The deck is the top of a small four-wheel robot and carries its payload. Datum: top face, midway between the axles; x runs to the tail.

- Payload: 245 N, centred. Its M3 fixings must stay inside the triangle (-95, 0), (95, ±106).
- Computer: 58 x 49 mm hole pattern at the centre. Its lead rises at x = 72.
- Front axle hangers below: M3 screws at x = -107 and -69, y = ±21.
- Rear motor brackets below: M3 at (95, ±70).
- Circuit board on press-in posts, 4.2 mm holes: x = 84 and 116, y = ±56.
- Aerial, 18 mm wide, from x = 120 on the centre line: no metal within 15 mm.
- Sensor plate, 108 x 35 mm, sloping down 45° at the front: upper face centred at x = -135.6, z = -15.3; M3 holes 96 x 26 mm.
- The front axle stops against the underside at y = ±77.
- Wheels leave |x| < 55 free; elsewhere stay inside y = ±83.
- 2,000 a year, indoors.

A flat plate with many holes, at 2,000 a year, suits laser cutting and a press brake: no dies, and a hole can move without new tooling. I use 2 mm 5052-H32, which bends at a 2 mm radius, and anodise it.

Between supports 190 mm apart, a plain sheet this size would sag nearly 5 mm under 245 N. So each side gets a wing bent down 45°. It is 98 mm long at the root, which fits the 110 mm between the wheels. Round reliefs end each bend and run out into the edge. Each wing has three slanted slots.

The plate is 158 mm wide, so the axle's stops land 2 mm inside its edge. The nose is the same sheet bent down 45°, with a 72 x 18 mm window for the sensors.

Four 30 mm payload slots lie inside the triangle. A 48 mm wide notch in the tail keeps 15 mm round the aerial, and a 44 x 14 mm slot passes the computer's lead.

The model, in CadQuery:

```python
"""Deck, drawn upside down: its top face lies underneath at z = 0, and the wings and the nose are bent up, toward +z."""

import math
import cadquery as cq

WHEELBASE = 190
AXLE_X = WHEELBASE / 2
T, BEND_R = 2, 2
BEND_OUT = BEND_R + T
CORNER_R = 3
M3_HOLE = 3.4
CLINCH_HOLE = 4.2
HALF_WIDTH = 79
WING_ANGLE, WING_ROOT, WING_TIP, WING_LENGTH = 45, 98, 56, 19.5
WING_RELIEF_R, WING_RELIEF = 4, 18  # the deck's edge sweeps round into each end of a wing
VENT_PITCH, VENT_LENGTH, VENT_WIDTH, VENT_AT, VENT_SLANT = 13.8, 17.5, 4, 10.5, 45
DECK_TAIL, DECK_TAPER_X = 130, -103
DECK_SLOT_X, DECK_SLOT = 72, (44, 14)  # over the payload's socket, whose lead passes here
AERIAL_NOTCH, AERIAL_NOTCH_R = (25, 48), 8  # keeps the deck 15 mm from the radio module's aerial
COMPUTER_HOLES = (58, 49)  # Raspberry Pi pattern
RAIL_SLOTS = [(-5, 35, 30), (35, 55, 30)]
NOSE_X, NOSE_ANGLE, NOSE_HALF, NOSE_LENGTH = -121.5, 45, 60, 36.5
NOSE_MIDDLE, NOSE_SCREWS = 18, (96, 26)
NOSE_WINDOW = (72, 18)
BRACKET_SCREW_Y = 70
HANGER_SPAN = 38
HANGER_SCREW_AT = 8
HANGER_SCREW_PITCH = 42
HANGER_X = [-AXLE_X + k * HANGER_SPAN / 2 - T / 2 for k in (-1, 1)]  # front faces
BOARD_X = 100
BOARD_HOLES = (32, 112)


def polar(radius, angle):
    return radius * math.cos(math.radians(angle)), radius * math.sin(math.radians(angle))


def hinge(x, y, toward):
    """Where a bend starts on the underside: x runs along the bend, y toward the flange."""
    return cq.Plane(origin=(x, y, 0), xDir=(*polar(1, toward - 90), 0), normal=(0, 0, 1))


def beyond(start, angle, outside=BEND_OUT):
    """The outer face of the flange that follows a bend."""
    cos, sin = polar(1, angle)
    origin = start.toWorldCoords((0, outside * sin, outside * (1 - cos)))
    return cq.Plane(origin=origin, xDir=start.xDir, normal=start.zDir * cos - start.yDir * sin)


def folded(base, folds):
    """A flat base and its folds, each as (start of the bend, angle, width of the bend, flat flange)."""
    piece = base
    for start, angle, width, flange in folds:
        section = cq.Plane(origin=start.origin, xDir=start.xDir, normal=start.yDir * -1)
        bend = (
            cq.Workplane(section)
            .rect(width, T, centered=(True, False))
            .revolve(angle, (0, BEND_OUT), (1, BEND_OUT))
        )
        placed = flange.val().moved(cq.Location(beyond(start, angle)))
        piece = piece.union(bend).union(cq.Workplane(obj=placed))
    return piece


def wing(side):
    flange = (
        cq.Workplane("XY")
        .polyline([(-WING_ROOT / 2, 0), (WING_ROOT / 2, 0), (WING_TIP / 2, WING_LENGTH), (-WING_TIP / 2, WING_LENGTH)])
        .close()
        .extrude(T)
        .edges("|Z")
        .edges(">Y")
        .fillet(CORNER_R)
        .center(0, VENT_AT)
        .rarray(VENT_PITCH, 1, 3, 1)
        .slot2D(VENT_LENGTH, VENT_WIDTH, -side * VENT_SLANT)
        .cutThruAll()
    )
    return hinge(0, side * HALF_WIDTH, side * 90), WING_ANGLE, WING_ROOT, flange


def nose():
    window = (
        cq.Workplane("XY")
        .center(0, NOSE_MIDDLE)
        .rect(*NOSE_WINDOW)
        .extrude(T)
        .edges("|Z")
        .fillet(CORNER_R)
    )
    flange = (
        cq.Workplane("XY")
        .box(2 * NOSE_HALF, NOSE_LENGTH, T, centered=(True, False, False))
        .edges("|Z")
        .edges(">Y")
        .fillet(CORNER_R)
        .cut(window)
        .center(0, NOSE_MIDDLE)
        .rarray(*NOSE_SCREWS, 2, 2)
        .circle(M3_HOLE / 2)
        .cutThruAll()
    )
    return NOSE_HINGE, NOSE_ANGLE, 2 * NOSE_HALF, flange


NOSE_HINGE = hinge(NOSE_X, 0, 180)
DECK_SCREWS = [(x + HANGER_SCREW_AT, k * HANGER_SCREW_PITCH / 2) for x in HANGER_X for k in (-1, 1)] + [(AXLE_X, k * BRACKET_SCREW_Y) for k in (-1, 1)]
STANDOFFS = [(BOARD_X + j * BOARD_HOLES[0] / 2, k * BOARD_HOLES[1] / 2) for k in (-1, 1) for j in (-1, 1)]


def wing_reliefs():
    """At each end of a wing, a round corner that runs out gently into the deck's edge."""
    root = WING_ROOT / 2
    dx, dy = polar(WING_RELIEF_R, 225)
    return (
        cq.Workplane("XY")
        .moveTo(root, HALF_WIDTH)
        .threePointArc(
            (root + WING_RELIEF_R + dx, HALF_WIDTH + dy),
            (root + WING_RELIEF_R, HALF_WIDTH - WING_RELIEF_R),
        )
        .tangentArcPoint((root + WING_RELIEF, HALF_WIDTH), relative=False)
        .close()
        .extrude(T)
        .mirror("YZ", union=True)
        .mirror("XZ", union=True)
    )


def deck_blank():
    notch = DECK_TAIL - AERIAL_NOTCH[0], AERIAL_NOTCH[1] / 2
    side = [(NOSE_X, NOSE_HALF), (DECK_TAPER_X, HALF_WIDTH), (DECK_TAIL, HALF_WIDTH), (DECK_TAIL, notch[1]), notch]
    base = (
        cq.Workplane("XY")
        .polyline([(x, -y) for x, y in side] + side[::-1])
        .close()
        .extrude(T)
    )
    base = base.edges("|Z").edges(">>X[-2]").fillet(AERIAL_NOTCH_R)
    base = base.edges("|Z").edges(">>X[1] or >>X[-1]").fillet(CORNER_R)
    base = base.cut(wing_reliefs())
    base = base.pushPoints(DECK_SCREWS).circle(M3_HOLE / 2).cutThruAll()
    base = base.pushPoints(STANDOFFS).circle(CLINCH_HOLE / 2).cutThruAll()
    base = base.rarray(*COMPUTER_HOLES, 2, 2).circle(M3_HOLE / 2).cutThruAll()
    for x, y, length in RAIL_SLOTS:
        base = base.pushPoints([(x, y), (x, -y)]).slot2D(length, M3_HOLE).cutThruAll()
    return base.pushPoints([(DECK_SLOT_X, 0)]).slot2D(*DECK_SLOT, 90).cutThruAll()


result = folded(deck_blank(), [wing(1), wing(-1), nose()])
```
